Each rotor of a quadcopter needs a carrier between the centre deck and the guard. Distances r run outward from the craft's axis, along the arm's centre line.

- Deck: lies underneath out to r 49, with M3 holes at r 43, 9.5 mm either side.
- Rib: 2 mm thick, supports the arm from below. Its neck rises through the arm from r 138 to 146, then a hook reaches out to r 161, its underside 2.2 mm above the rib's top. The arm must go on and come off with the rib in place.
- Motor: 28.8 mm across, centred at r 116.5. Four M3 holes lie on two crossed diagonals of 16 and 19 mm, at 45 degrees to the arm. The shaft end needs an 8 mm hole.
- On top, tied down: speed controller 12.6 mm wide, r 39 to 66; plug 11.7 mm wide, to r 88.
- Guard spokes, 9 mm wide, hang below on an M3 screw at r 168.
- Load: 9 N up and 0.12 N m about the motor axis.
- Quantity: 6,000 a year.

The hook settles the shape. A 2.2 mm slot runs from the motor's centre to r 146.8. With the arm held 16 mm too far out, the slot passes over the whole hook; the arm then slides inward until solid plate lies under it, and two deck screws lock it.

Held at r 43 and r 146, the arm passes 9 × 73.5 / 103 = 6.4 N to the hook. At the motor, 24 mm of plate remains beside the shaft hole: 6.4 × 29.5 / (24 × 2²/6) = 12 MPa. Routed 2 mm G10 laminate is ample.

The width follows what the arm carries: 28 mm at the root, for 2.9 mm of land outside the deck holes; 18 mm at the waist, wider than controller and plug; 32 mm under the motor; 11 mm round the tip screw. Radii of 20 mm blend the motor pad into its neighbours.

CAD program (FreeCAD, mm):

```python
"""Arm."""

import FreeCAD as App
import Part
from FreeCAD import Vector

SHEET = 2
ROUTED_PLAY = 0.2
SLOT = SHEET + ROUTED_PLAY
M3_CLEAR = 3.2
ROUTED_R = 0.8
MOTOR_R = 116.5
ARM_ROOT, ARM_SHOULDER, ARM_WAIST = 38, 48, (54, 94)
ARM_ROOT_W, ARM_W, ARM_PAD_W, ARM_NECK_W, ARM_TIP_W = 28, 18, 32, 16, 11
ARM_SCREWS = [(43, -9.5), (43, 9.5)]
TIP_SCREW_R = 168
HOOK_HEEL = 138
HOOK_THROAT = 146
MOTOR_HOLES = [App.Rotation(Vector(0, 0, 1), angle).multVec(Vector(pitch / 2, 0, 0)) for pitch, angle in ((16, 45), (19, 135), (16, 225), (19, 315))]  # standard 16 x 19 cross
MOTOR_RELIEF = 8


def upright_edges(shape, points):
    """The edges through the sheet's thickness at the given outline points."""
    centres = [Vector(x, y, SHEET / 2) for x, y in points]
    return [e for e in shape.Edges if any(e.CenterOfMass.distanceToPoint(c) < 1e-3 for c in centres)]


def both_sides(half):
    """An outline that is symmetric about x, from its upper half."""
    return [(x, -y) for x, y in reversed(half) if y] + half


root = [(ARM_ROOT, ARM_ROOT_W / 2), (ARM_SHOULDER, ARM_ROOT_W / 2), (ARM_WAIST[0], ARM_W / 2)]
pad = [(ARM_WAIST[1], ARM_W / 2), (MOTOR_R - 7, ARM_PAD_W / 2), (MOTOR_R + 7, ARM_PAD_W / 2), (HOOK_HEEL, ARM_NECK_W / 2)]

points = [Vector(x, y, 0) for x, y in both_sides(root + pad + [(TIP_SCREW_R, ARM_TIP_W / 2)])]
tip = Part.Arc(points[-1], Vector(TIP_SCREW_R + ARM_TIP_W / 2, 0, 0), points[0])
outline = Part.Wire(Part.makePolygon(points).Edges + [tip.toShape()])
part = Part.Face(outline).extrude(Vector(0, 0, SHEET))
part = part.makeFillet(3, upright_edges(part, both_sides(root)))
part = part.makeFillet(20, upright_edges(part, both_sides(pad)))

# The slot passes the rib's hook; the arm then slides inward under it.
slot_end = HOOK_THROAT + ROUTED_R
slot = Part.makeBox(slot_end - MOTOR_R, SLOT, SHEET, Vector(MOTOR_R, -SLOT / 2, 0))
slot = slot.makeFillet(ROUTED_R, upright_edges(slot, both_sides([(MOTOR_R, SLOT / 2), (slot_end, SLOT / 2)])))

motor = Vector(MOTOR_R, 0, 0)
cuts = [slot, Part.makeCylinder(MOTOR_RELIEF / 2, SHEET, motor)]
screws = [motor + hole for hole in MOTOR_HOLES]
screws += [Vector(x, y, 0) for x, y in ARM_SCREWS + [(TIP_SCREW_R, 0)]]
cuts += [Part.makeCylinder(M3_CLEAR / 2, SHEET, screw) for screw in screws]

result = part.cut(cuts).removeSplitter()
Part.show(result)
```
